A drone's tubular leg slides up into a plastic socket and must stay there in flight, yet come out with one hex key.
- The socket ends in a spigot, 8.8 mm in diameter and 5.5 mm long, below a flat face 12.5 mm across. The part goes round this spigot.
- The leg, 6 mm in diameter, runs through the spigot's centre.
- Halfway along the spigot, a 2.8 mm hole passes through one side. An M2.5 × 4 set screw stands in it and presses on the leg.
- Opposite that hole is a rib 1.8 mm wide that reaches 5.3 mm from the axis.
- The screw must not stand proud. Landing loads go to the socket, not here.
- Used outdoors; 8,000 a year.

The set screw needs a proper thread, and the spigot's thin plastic wall cannot give one. A ring of 6061-T6 can. It is turned from bar with a 9 mm bore, 0.1 mm clear of the spigot all round, and a 15 mm outside.

That leaves a 3 mm wall. The 4 mm screw, pressing on the leg at radius 3, ends at radius 7, half a millimetre below the surface. It has 2.5 mm of thread in the ring, more than five turns.

The ring is 5.5 mm high like the spigot, and is tapped at half height to meet the hole. A broached keyway, 2 mm wide and reaching 5.5 mm from the axis, slides over the rib, so the fitter cannot miss the hole. The screw standing in that hole also keeps the ring on while the leg is out. The edges of the bore and of the outside have 0.4 mm chamfers.

The part in FreeCAD (millimetres):

```python
"""Leg collar."""

import FreeCAD as App
import Part
from FreeCAD import Vector

LEAD_IN = 0.4
KEYWAY_W = 2
KEYWAY_TO = 5.5
COLLAR_D, COLLAR_H, COLLAR_BORE = 15, 5.5, 9
SET_SCREW_D = 2.5

collar = Part.makeCylinder(COLLAR_D / 2, COLLAR_H)
collar = collar.cut(Part.makeCylinder(COLLAR_BORE / 2, COLLAR_H))
collar = collar.makeChamfer(LEAD_IN, [e for e in collar.Edges if isinstance(e.Curve, Part.Circle)])
keyway = Part.makeBox(KEYWAY_TO, KEYWAY_W, COLLAR_H, Vector(0, -KEYWAY_W / 2, 0))
collar = collar.cut(keyway)
# tapped for the set screw
set_screw = Part.makeCylinder(SET_SCREW_D / 2, COLLAR_D, Vector(0, 0, COLLAR_H / 2), Vector(-1, 0, 0))
collar = collar.cut(set_screw)

result = collar
Part.show(result)
```
